A full coffee pot is carried, and hung over a fire, by this part, which takes 80 N upward at its top without lasting bend. It pivots in two lugs: 5.5 mm holes in sheet 1.5 mm thick with its enamel, whose outer faces stand 64.8 mm either side of the pot's axis, with 8.5 mm free behind them. Measured from the pivot axis, the lid's top is 78 mm up and a gloved hand needs 60 mm above it; the side handle reaches out 118 mm and must be cleared when the part is laid aside. No tool may work behind the lugs, because the enamel there is already fired. The yearly need is 50,000.

The ends have to be finished before fitting, so the part must be a spring: 3 mm half-hard 301 stainless wire with a yield of about 760 MPa, bent on a wire former.

Each leg turns inward on a 4.5 mm radius and ends in a short tip that rises at 30 degrees behind the lug. Under load the tip catches there. The arch is bent 15 degrees further than it sits and presses each hook in with about 7 N.

The top's centre line is 146 mm above the pivots. That gives the hand 66 mm and clears the handle by about 26 mm. The legs stand 67.5 mm from the axis, just outside the lugs.

At 80 N the top sees 40 N × 64 mm less 7 N × 146 mm, about 1,540 N·mm. Over a section modulus of 2.65 mm³ that is 580 MPa.

The part in CadQuery (millimetres):

```python
"""Bail. The y axis runs through its pivots."""

from math import cos, radians, sin, sqrt, tan
import cadquery as cq

RIM_Z, NECK_R, TAPER = 176, 50.6, 6.5
PIVOT_Z = 139.5
EAR_T, EAR_STAND = 1, 10  # sheet, and room from the wall to the ear's face
BAIL_D, BAIL_R, BAIL_TOP = 3, 67.5, 285.5
HOOK_R, HOOK_ANGLE, HOOK_TIP = 4.5, 120, 3.5  # finished hook that springs through the ear and rises behind it


def wall_r(z):
    """The cone's outside radius at height z."""
    return NECK_R + (RIM_Z - z) * tan(radians(TAPER))


PIVOT_R = wall_r(PIVOT_Z)
HOOK_Z = sqrt(HOOK_R ** 2 - (PIVOT_R + EAR_STAND - EAR_T / 2 - BAIL_R + HOOK_R) ** 2)  # the bend passes the middle of the ear's hole
ARCH_Z = round(BAIL_TOP - PIVOT_Z - BAIL_R, 1)


def hook_point(angle):
    """The point of the +y hook's bend at an angle below its spring."""
    a = radians(angle)
    return BAIL_R - HOOK_R + HOOK_R * cos(a), HOOK_Z - HOOK_R * sin(a)


tip_y, tip_z = sin(radians(HOOK_ANGLE)), cos(radians(HOOK_ANGLE))  # direction from the tip into the bend
mid = hook_point(HOOK_ANGLE / 2)
end = hook_point(HOOK_ANGLE)
tip = (end[0] - HOOK_TIP * tip_y, end[1] - HOOK_TIP * tip_z)

path = (
    cq.Workplane("YZ")
    .moveTo(*tip)
    .lineTo(*end)
    .threePointArc(mid, (BAIL_R, HOOK_Z))
    .lineTo(BAIL_R, ARCH_Z)
    .threePointArc((0, ARCH_Z + BAIL_R), (-BAIL_R, ARCH_Z))
    .lineTo(-BAIL_R, HOOK_Z)
    .threePointArc((-mid[0], mid[1]), (-end[0], end[1]))
    .lineTo(-tip[0], tip[1])
    .wire()
)

result = (
    cq.Workplane(cq.Plane(origin=(0, *tip), xDir=(1, 0, 0), normal=(0, tip_y, tip_z)))
    .circle(BAIL_D / 2)
    .sweep(path)
)
```
